- Passes the push of a belt-tensioning spring through a side plate to the idler's swing arm outside.
- Datum: the plate's inner face; the plate is 9.53 mm thick.
- The plate has a slot of 51 × 30 mm. The block moves along it by 25 mm.
- The arm's back face lies 11.3 mm outside the datum. An M16 stud from the idler's axle comes through and clamps the block with a nut.
- The spring, 36 mm across, pushes along the slot with 1390 N, its axis 19 mm inside the datum. Within it a nose of 22 mm stops the block when the drive pulls the belt harder; spring and nose then press with up to 3000 N.
- It works in silty sea water.
- Quantity: 40 a year.

The part needs a flat side for the spring and something slim enough for the slot. A 38.1 mm square bar gives the flat, just wider than the spring. Its body is 36.1 mm long and centred on the spring's axis, which leaves 1 mm between it and the plate so that they don't rub.

From there a round neck of 26 mm reaches to the arm. It has 2 mm of room above and below in the slot, part of which the arm's arc takes up, and its round form fits the slot's ends.

The through hole of 16.5 mm for the stud leaves a neck wall of 4.75 mm. With the spring 30.3 mm from the arm's face, the bending is 42 N m and the stress in the neck 29 MPa. With 3000 N, when the block rests on the nose, they rise to 91 N m and 63 MPa, so 6061-T6 is ample.

The neck is milled on the sawn bar, and hard anodising protects the sliding and pressed faces.

The part in CadQuery (millimetres):

```python
"""Tension block."""

import cadquery as cq

IDLER_BUSH_T = 1.5
BUSH_PLAY = 0.25
TENSION_T = 38.1
TENSION_GAP = 1
TENSION_NECK = 26
INSIDE_Y, PLATE_T = 312.5, 9.53
OUTSIDE_Y = INSIDE_Y + PLATE_T
STUD_D = 16
CLEAR = {3: 3.4, 4: 4.5, 5: 5.5, 6: 6.6, 8: 9, 10: 11, 16: 16.5}

SWING_Y = OUTSIDE_Y + BUSH_PLAY + IDLER_BUSH_T
TENSION_BODY, TENSION_BLOCK_L = TENSION_T - 2 * TENSION_GAP, SWING_Y - INSIDE_Y + TENSION_T - TENSION_GAP


def make_tension_block():
    """The recoil spring presses on its side; its neck reaches through the side plate to the idler's arm.

    z runs outward from the body's inner end, which lies 37.1 inside the plate's inner face.
    """
    return (
        cq.Workplane("XY")
        .box(TENSION_T, TENSION_T, TENSION_BODY, centered=(True, True, False))
        .faces(">Z").workplane()
        .circle(TENSION_NECK / 2).extrude(TENSION_BLOCK_L - TENSION_BODY)
        .faces(">Z").workplane()
        .hole(CLEAR[STUD_D])
    )


result = make_tension_block()
```
